A welding robot's arm must be fixed to its steel carriage without any metal path for stray welding current, and this piece is the link between the two, between 18 mm laminate sheets. From its centre, the arm's 212 mm foot above brings four M8 screws on a 190 mm circle at 45°, 135° and so on, and needs two 8 mm dowels on the same circle at 70° and 250°, which also reach 9 mm down into the lower sheet, halfway to the carriage; the carriage below has M8 threads at the corners of a 180 mm square, whose screws pass through insulating bushes, 11.8 mm outside and 14 mm long under a 24 mm flange. The arm passes down 433 N m of twist or tilt, and 60 systems are built a year.

Two sets of screws that never touch the same metal are the whole idea: the arm screws into this plate, and the plate is held to the carriage only through the bushes.

It is a 220 mm square of 6061, laser-cut, with threads and dowel holes made in one jig so that both patterns agree. In steel it would weigh 5.6 kg instead of 1.9 kg, all of it moving.

Thickness is 15 mm. That gives the arm's M8 screws nearly two diameters of thread, and leaves the 14 mm bushes 1 mm short of the far side, so their flanges bear on the plate. The bush holes are 12 mm.

The outer screws stand 127 mm from the centre, clear of the arm's foot. Tilt of 433 N m across the corners puts 433 / 0.255 = 1.7 kN on one of them. The dowel holes are 0.02 mm tight, so the pins stay here when the arm is lifted off.

The part in OpenSCAD (millimetres):

```openscad
// Adapter.

$fn = 96;

DOWEL_TIGHT = 0.02;  // a dowel's hole is reamed so much under size in the piece that keeps it
ADAPTER_W = 220;
ADAPTER_T = 15;
ADAPTER_R = 4;
ADAPTER_BOLT_W = 180;  // four M8 beside the base, at 8 kN: 24 MPa on the bushes' flanges, and 600 N m by friction
INSULATING_BUSH = [8.4, 11.8, 14, 24, 3];  // bore, outside, length under the flange, flange, its thickness
BASE_PCD = 190;
BASE_DOWELS = [70, 250];
BASE_BOLT_ANGLES = [45 : 90 : 315];
eps = 0.01;

function polar(r, angle) = [r * cos(angle), r * sin(angle)];

function on_circle(pcd, angles) = [for (a = angles) polar(pcd / 2, a)];

function corners(w, l) = [for (c = [[-1, -1], [1, -1], [1, 1], [-1, 1]]) [c[0] * w / 2, c[1] * l / 2]];

// A set of like holes through the plate.
module drilled(d, at) {
    for (p = at)
        translate([p[0], p[1], -eps])
            cylinder(d = d, h = ADAPTER_T + 2 * eps);
}

module pressed(d, at) {
    drilled(d - DOWEL_TIGHT, at);
}

module plate_outline(w, l, r) {
    offset(r = r)
        square([w - 2 * r, l - 2 * r], center = true);
}

difference() {
    linear_extrude(height = ADAPTER_T)
        plate_outline(ADAPTER_W, ADAPTER_W, ADAPTER_R);
    drilled(INSULATING_BUSH[1] + 0.2, corners(ADAPTER_BOLT_W, ADAPTER_BOLT_W));
    drilled(8, on_circle(BASE_PCD, BASE_BOLT_ANGLES));  // tapped M8
    pressed(8, on_circle(BASE_PCD, BASE_DOWELS));
}
```
